A reed switch on top of a water meter's window sends one pulse a gallon. This piece holds the reed and its cable. Datum: the window's top face at the centre of the seat, x along the seat.

- Seat: a pocket 20.1 × 6.5 mm at the bottom, widening 1 degree a side, 4.3 mm deep.
- Screw boss: at (0, 6), top at 7.3, for a 2.2 mm tapping screw.
- Reed: glass 2.2 × 10 mm, 16.5 mm over its bent leads, along x at (0, −0.3), axis 1.6 high, so that the magnet below can close it.
- Cable: 3.6 mm, two cores. It leaves level toward the screw, loops round it and must be held again at x 7.1, so that a pull does not reach the reed.
- Lid: 15 mm above the window here.
- IP68, to be filled with resin; outdoor pits.
- 20,000 a year.

ASA stands weather and moulds in small detail. The body is a 20 × 6.4 mm box with walls of about 1.2 mm, tapered 1 degree to drop into the seat. It is 10.2 mm high, well under the lid.

The box is open underneath. Turned over, it is a cup: the reed lies in two saddles that set its axis 1.6 mm from the window, and resin poured in from the open side seals reed, cores and cable end together.

The cable enters through a 3.8 mm hole in a round gland at x −7.1. After its loop it snaps into an open slot 3.4 mm wide at x 7.1, which grips it by 0.2 mm and takes the pull. A tab 1.3 mm thick rests on the boss, with a 2.4 mm hole for the screw and a small wing on each side.

The part in FreeCAD (millimetres):

```python
"""Sensor housing, as it stands on the window. Origin in the window's top face at the window's centre; the seat's centre is at SENSOR_AT."""

from math import radians, tan
import FreeCAD as App
import Part
from FreeCAD import Vector

PLAY = 0.2
SENSOR_AT, SENSOR_L, SENSOR_W, SENSOR_WALL = (3.5, -10.3), 20, 6.4, 1.2
TAB_Z = 7.3
TAB_T = 1.3
GLAND_R = 2.9
GLAND_Y = -3
VISOR_W = 0.9
SENSOR_H = TAB_Z + GLAND_R
SCREW_AT = (3.5, -4.3)
SCREW_Z = TAB_Z + TAB_T
CABLE_D = 3.6
CLIP_X = 10.6
CLIP_W = 3.4
CABLE_AT = Vector(SENSOR_AT[0] - SENSOR_L / 2 + GLAND_R, -9.8, TAB_Z)
REED_AT = (3.5, -10.6, 1.6)
REED_D = 2.2
DRAFT = 0.6


def lean(height, angle=DRAFT):
    return height * tan(radians(angle))


def pad(length, width, z0, z1, draft=DRAFT, radius=0):
    """A block from z0, where it has its size, to z1."""
    less = 2 * lean(abs(z1 - z0), draft)
    start = (z0, length / 2, width / 2)
    end = (z1, (length - less) / 2, (width - less) / 2)
    (low, x0, y0), (high, x1, y1) = sorted([start, end])
    # a wedge narrows along Y, so it is turned upright
    block = Part.makeWedge(-x0, low, -y0, -y1, -x1, x0, high, y0, y1, x1)
    block = block.rotated(Vector(0, 0, 0), Vector(1, 0, 0), 90)
    if radius:
        corners = [e for e in block.Edges if e.BoundBox.ZLength > (high - low) / 2]
        block = block.makeFillet(radius, corners)
    return block


def sensor_room():
    """Potted mouth up, with the reed lying in two saddles; the cores pass behind them."""
    length, width = SENSOR_L - 2 * SENSOR_WALL - 0.2, SENSOR_W - 2 * SENSOR_WALL - 0.2
    room = (
        pad(length, width, 0, 5.5, 1)
        .fuse(pad(length - 5, width, 0, SENSOR_H - 1.7, 1).translated(Vector(-2.5, 0, 0)))
        .removeSplitter()
        .translated(Vector(*SENSOR_AT, 0))
    )
    reed = Part.makeCylinder(REED_D / 2, 2, Vector(-1, 0, REED_AT[2]), Vector(1, 0, 0))
    saddle = pad(1.2, 3, SENSOR_H - 1.7, REED_AT[2] + 0.4).translated(Vector(0, -0.7, 0)).cut(reed)
    for x in (-2.5, 2.5):
        room = room.cut(saddle.translated(Vector(REED_AT[0] + x, REED_AT[1], 0)))
    return room


def gland_hole():
    return Part.makeCylinder(
        (CABLE_D + PLAY) / 2,
        GLAND_Y - CABLE_AT.y,
        Vector(CABLE_AT.x, GLAND_Y, CABLE_AT.z),
        Vector(0, -1, 0),
    )


def sensor_top(right, y0, y1, less=0):
    """The housing over its parting line, round at the gland's side."""
    left, top = SENSOR_AT[0] - SENSOR_L / 2 + less, SENSOR_H - less
    radius = GLAND_R - less - 0.1
    block = Part.makeBox(right - left, y1 - y0, top - TAB_Z, Vector(left, y0, TAB_Z))
    edges = [e for e in block.Edges if e.BoundBox.XMax < left + 0.1 and e.BoundBox.ZMin > top - 0.1]
    return block.makeFillet(radius, edges)


def under_visor():
    front = SENSOR_AT[1] - SENSOR_W / 2
    return sensor_top(CLIP_X, front - VISOR_W - 1, front, 1)


front, back = SENSOR_AT[1] - SENSOR_W / 2, SENSOR_AT[1] + SENSOR_W / 2
visor = sensor_top(CLIP_X - CLIP_W / 2, front - VISOR_W, front).cut(under_visor())
gland = Part.makeCylinder(
    GLAND_R - 0.05,
    GLAND_Y - back + 0.5,
    Vector(CABLE_AT.x, GLAND_Y, TAB_Z),
    Vector(0, -1, 0),
)
housing = (
    pad(SENSOR_L, SENSOR_W, TAB_Z, 0, 1)
    .translated(Vector(*SENSOR_AT, 0))
    .fuse(sensor_top(SENSOR_AT[0] + SENSOR_L / 2, front, back))
    .fuse(visor)
    .fuse(gland)
    .fuse(pad(7, 6, TAB_Z, SCREW_Z, 1, 0.6).translated(Vector(SCREW_AT[0], SCREW_AT[1] - 0.5, 0)))
)

outline = [(-3.3, 0), (1.8, 0), (1.8, 1.8), (0.8, GLAND_R), (-3.3, GLAND_R), (-3.3, 0)]
wing = (
    Part.Face(Part.makePolygon([Vector(0, y, z) for y, z in outline]))
    .extrude(Vector(1.1, 0, 0))
    .translated(Vector(*SCREW_AT, TAB_Z))
)
for x in (-3.6, 2.5):
    housing = housing.fuse(wing.translated(Vector(x, 0, 0)))
housing = housing.removeSplitter()

screw_hole = Part.makeCylinder(2.4 / 2, SENSOR_H - TAB_Z, Vector(*SCREW_AT, TAB_Z))
housing = housing.cut(screw_hole).cut(sensor_room()).cut(gland_hole())

r = CLIP_W / 2
bend = r - 0.1
clip = Part.makeBox(CLIP_W, 40, SENSOR_H - TAB_Z - 0.1, Vector(CLIP_X - r, -20, TAB_Z + 0.1))
clip = clip.makeFillet(
    bend,
    [e for e in clip.Edges if e.BoundBox.YLength > 39 and e.BoundBox.ZMax < SENSOR_H - 1],
)

result = housing.cut(clip).removeSplitter()
Part.show(result)
```
